- Shaft of a 15,400 rpm motor that drives a gear directly. Heights in mm from the lower face of the drive bearing, up positive.
- Driven gear: 49 teeth, module 1, 20 degrees, shift -0.4, from -31.5 to -18.5; axes 30 apart.
- Oil seal for a 15 mm shaft, at -5.5 to -0.5.
- Drive bearing 15 x 35 x 11. Seal and bearing pass over the gear end.
- Fan: 17.92 bore, 15 long, from 14.5, pressed on from below.
- Wound core and commutator: 17 bore, 36.5 to 167.5, pressed on from above.
- Rear bearing 10 x 30 x 9, from 170.5.
- Torque: 1.1 N m, and 1.9 N m when a clutch slips.
- Grease below the seal, carbon dust above.
- 3,000 a year.

The 30 mm between axes leaves 11 teeth for the pinion. I cut it into the shaft, as a separate pinion this small would have little wall left round a bore. A shift of +0.4 avoids undercut and balances the gear's -0.4.

The pinion is 13.6 mm outside, so seal and bearing pass over it, and a cone up to 15 mm opens the seal's lip. Above come 18 mm for the fan, a 21 mm collar that both fan and core press against, 17 mm for the core and 10 mm for the rear bearing.

A 9.2 mm relief above the teeth lets the hob run out. It is the weakest section: at 1.9 N m the teeth push with 368 N, 12.5 mm below its upper end, and bend it to 60 MPa.

The steel is 16MnCr5. The pinion end is case hardened and the seats are ground.

The part in CadQuery (millimetres):

```python
"""Armature shaft, gear end down; z = 0 is 16.5 mm below the lower face of the drive bearing."""

import math
import cadquery as cq

MOTOR_GEAR = (1, 11, 0.4, 13.6)
BACKLASH = 0.06  # modules, off each wheel
MOTOR_Z = 30
OIL_SEAL_Z = 11
MOTOR_BEARING_Z = 16.5
CLUTCH_W = 13
CLUTCH_GEAR_Z = -15  # close under the drive bearing
MOTOR_TEETH = (CLUTCH_GEAR_Z - 0.5, CLUTCH_GEAR_Z + CLUTCH_W + 0.5)
FAN_Z = 1
REAR_BEARING_Z = 157
FAN_HUB = 15
FAN_TOP = MOTOR_Z + FAN_Z + FAN_HUB
ARMATURE_LOW = [(MOTOR_GEAR[3], MOTOR_TEETH[0]), (MOTOR_GEAR[3], OIL_SEAL_Z - 2), (15.01, OIL_SEAL_Z), (15.01, MOTOR_BEARING_Z + 11), (18, MOTOR_BEARING_Z + 11), (18, FAN_TOP), (21, FAN_TOP), (21, 53)]
HOB_RELIEF = [(MOTOR_GEAR[3], MOTOR_TEETH[1]), (9.2, 1), (9.2, 4), (MOTOR_GEAR[3], 8.5)]  # just under the roots; it rises again with the hob
ARMATURE_HIGH = [(17.03, 53), (17.03, 186), (14, MOTOR_Z + REAR_BEARING_Z), (10.01, MOTOR_Z + REAR_BEARING_Z), (10.01, 195.5), (9, 196)]


def slope(degrees):
    return math.tan(math.radians(degrees))


def turned(outline):
    points = [(0, outline[0][1]), *[(d / 2, z) for d, z in outline], (0, outline[-1][1])]
    return cq.Workplane("XZ").polyline(points).close().revolve(360, (0, 0, 0), (0, 1, 0))


def teeth(module, count, shift, outside, z0, z1):
    """An involute wheel at 20 degrees, with a tooth on +x."""
    base, root = module * count / 2 * math.cos(math.radians(20)), module * (count / 2 - 1.25 + shift)
    involute = lambda a: math.tan(a) - a
    half = lambda r: (math.pi / 2 + 2 * shift * slope(20) - BACKLASH) / count + involute(math.radians(20)) - involute(math.acos(min(base / r, 1)))
    at = lambda r, a: (r * math.cos(a), r * math.sin(a))
    radii = [root + (outside / 2 - root) * k / 6 for k in range(7)]
    wheel = cq.Workplane("XY", origin=(0, 0, z0)).moveTo(*at(root, -half(root)))
    for k in range(count):
        a, step = 2 * math.pi * k / count, 2 * math.pi / count
        rise, fall = ([at(r, a + side * half(r)) for r in radii] for side in (-1, 1))
        wheel = (
            wheel.spline(rise[1:], includeCurrent=True)
            .threePointArc(at(radii[-1], a), fall[-1])
            .spline(fall[-2::-1], includeCurrent=True)
            .threePointArc(at(root, a + step / 2), at(root, a + step - half(root)))
        )
    return wheel.close().extrude(z1 - z0)


def gaps(gear, z0, z1):
    """The gaps between a gear's teeth, to cut from the blank between two heights."""
    ring = cq.Workplane("XY", origin=(0, 0, z0)).circle(gear[3] / 2 + 1).extrude(z1 - z0)
    return ring.cut(teeth(*gear[:3], gear[3] + 0.02, z0, z1))


result = turned(ARMATURE_LOW[:1] + HOB_RELIEF + ARMATURE_LOW[1:] + ARMATURE_HIGH).cut(
    gaps(MOTOR_GEAR, MOTOR_TEETH[0], HOB_RELIEF[1][1])
)
```
